The rocker of a pool cleaner swings on this fixed axle. From the axle's middle, the housing holds it on each side between 36 and 47.5 mm, in plain holes of 6.38 mm, and its ends may not stand out of those outer faces. The rocker's hub, 71 mm long and bored 6.5 mm, runs between. It passes on blows of up to 37 N, about 16 a second. A 2.9 mm screw, square to the axle and 42.3 mm from its middle, must keep it from turning or walking out. An owner pushes it in and out by hand. It stays in chlorinated water all season; 20,000 a year.

Chlorinated water and a plastic hub running on it call for a smooth stainless surface, so it is a cut length of ground 316 rod, 6.35 mm in diameter. That leaves 0.03 mm in the housing for a push fit by hand and 0.15 mm in the hub to run.

Strength is no problem: 37 N spread over 72 mm gives 37 x 72 / 8 = 333 N mm, and on 25 mm³ of section that is 13 MPa.

The length of 94 mm keeps each end 0.5 mm inside the housing's face. Both ends have 0.8 mm chamfers to find the holes. A 3.1 mm cross hole, 42.3 mm from the middle, takes the keeper screw; it lies inside the housing's support, away from the bending.

The part in CadQuery (millimetres):

```python
"""Axle. Pushed by hand through both bosses; the keeper screw in its cross hole stops it turning and walking out."""

import cadquery as cq

AXLE_D, AXLE_L, AXLE_CHAMFER = 6.35, 94, 0.8
KEEPER_X = -42.3
KEEPER_HOLE = 3.1

axle = (
    cq.Workplane("XY")
    .circle(AXLE_D / 2)
    .extrude(AXLE_L / 2, both=True)
    .faces("<Z or >Z")
    .edges()
    .chamfer(AXLE_CHAMFER)
)
keeper_hole = (
    cq.Workplane("YZ", origin=(0, 0, KEEPER_X))
    .circle(KEEPER_HOLE / 2)
    .extrude(AXLE_D, both=True)
)

result = axle.cut(keeper_hole)
```
